This is the cover of a motor's terminal box. The fitter takes it off to wire the motor for 400 or 230 V, and once it is back on, the box must keep out dust and hose water (IP55).

The datum is the cover's sealing face. Under it lies a rubber gasket, 95 × 95 mm outside with corners of 5.5 mm radius, and 82 × 82 mm inside with corners of 12 mm radius, so that it also seals on the inner side of the screws. It is 2 mm thick and should be squeezed to about 1.6 mm. The metal box below has four M4 threads on an 84 × 84 mm square. The screws have 8 mm heads with toothed washers.

The terminal studs end 7 mm below the datum, and the supply cores loop over them. Keep 12 mm above the datum free for these, over the middle 70 × 70 mm. Our machines leave 39 mm above the datum in all. If the cover is metal, it must be earthed through its screws. We need 50,000 a year.

The gasket has to be pressed evenly between screws 84 mm apart, so the cover must be stiff. I die-cast it in A380, which gives rim, dome and screw seats in one piece. The holes are cast too, so nothing needs machining.

The rim matches the gasket at 95 mm square and is 4 mm thick. The dome's walls rise close behind its edge and stiffen it, so that it bows less between the screws.

Inside, the dome is 12.5 mm high, enough for the supply cores over the studs. With a 2.5 mm roof the cover is 15 mm high, well within the 39 mm. The walls slope by 19° and are about 2.7 mm thick.

At each corner the dome is scooped out to a radius of 5.5 mm, so an 8 mm screw head sits on the rim with 1.5 mm round it. The toothed washers bite through the paint there and earth the cover.

No stop limits the gasket's squeeze, so that depends on how the screws are tightened.

The part in OpenSCAD (millimetres):

```openscad
// Lid.

$fn = 96;

DRAFT = 1.5;
RIM_W = 95;
RIM_R = 5.5;
LID_PITCH = 84;
LID_T = 4;
LID_H = 15;
DOME_W = 87;
DOME_SLOPE = 19;
LID_WALL = 2.5;
SCALLOP_R = 5.5;
M4_HOLE = 4.5;
LID_HOLES = [for (x = [-1, 1], y = [-1, 1]) [x, y] * LID_PITCH / 2];

eps = 0.01;
ARC_STEPS = 16;

// Side that leans in from [x, 0] and rounds over with radius r into the top at h
function leaning_side(x, h, slope, r) =
    let (zc = h - r, xc = x - zc * tan(slope) - r / cos(slope))
    concat(
        [[x, 0]],
        [for (i = [0:ARC_STEPS])
            let (a = slope + (90 - slope) * i / ARC_STEPS)
            [xc + r * cos(a), zc + r * sin(a)]]
    );

// Square block with sloped sides and a rounded top edge, sunk by eps at the base
module dome(w, h) {
    rotate([0, 0, 45])
        scale([sqrt(2), sqrt(2), 1])
            rotate_extrude($fn = 4)
                polygon(concat(
                    [[0, -eps], [w / 2, -eps]],
                    leaning_side(w / 2, h, DOME_SLOPE, 1),
                    [[0, h]]
                ));
}

// Cone cutters at the four holes, carried on past both ends
module hole_cones(r1, r2, h) {
    over = 2 * eps;
    dr = (r2 - r1) / h * over;
    for (p = LID_HOLES)
        translate([p[0], p[1], -over])
            cylinder(h = h + 2 * over, r1 = r1 - dr, r2 = r2 + dr);
}

module room() {
    difference() {
        dome(DOME_W - 2 * LID_WALL + 2, LID_H - LID_WALL);
        hole_cones(SCALLOP_R + LID_WALL - 0.3, SCALLOP_R + LID_WALL + 0.7, LID_H);
    }
}

module rim() {
    c = RIM_W / 2 - RIM_R;
    hull()
        for (x = [-c, c], y = [-c, c])
            translate([x, y, 0])
                rotate_extrude()
                    polygon(concat(
                        [[0, 0]],
                        leaning_side(RIM_R, LID_T, DRAFT, 0.8),
                        [[0, LID_T]]
                    ));
}

module lid() {
    difference() {
        union() {
            translate([0, 0, LID_T])
                difference() {
                    dome(DOME_W, LID_H - LID_T);
                    hole_cones(SCALLOP_R, SCALLOP_R + 0.5, LID_H - LID_T);
                }
            rim();
        }
        room();
        hole_cones(M4_HOLE / 2 + 0.3, M4_HOLE / 2, LID_T);
    }
}

lid();
```
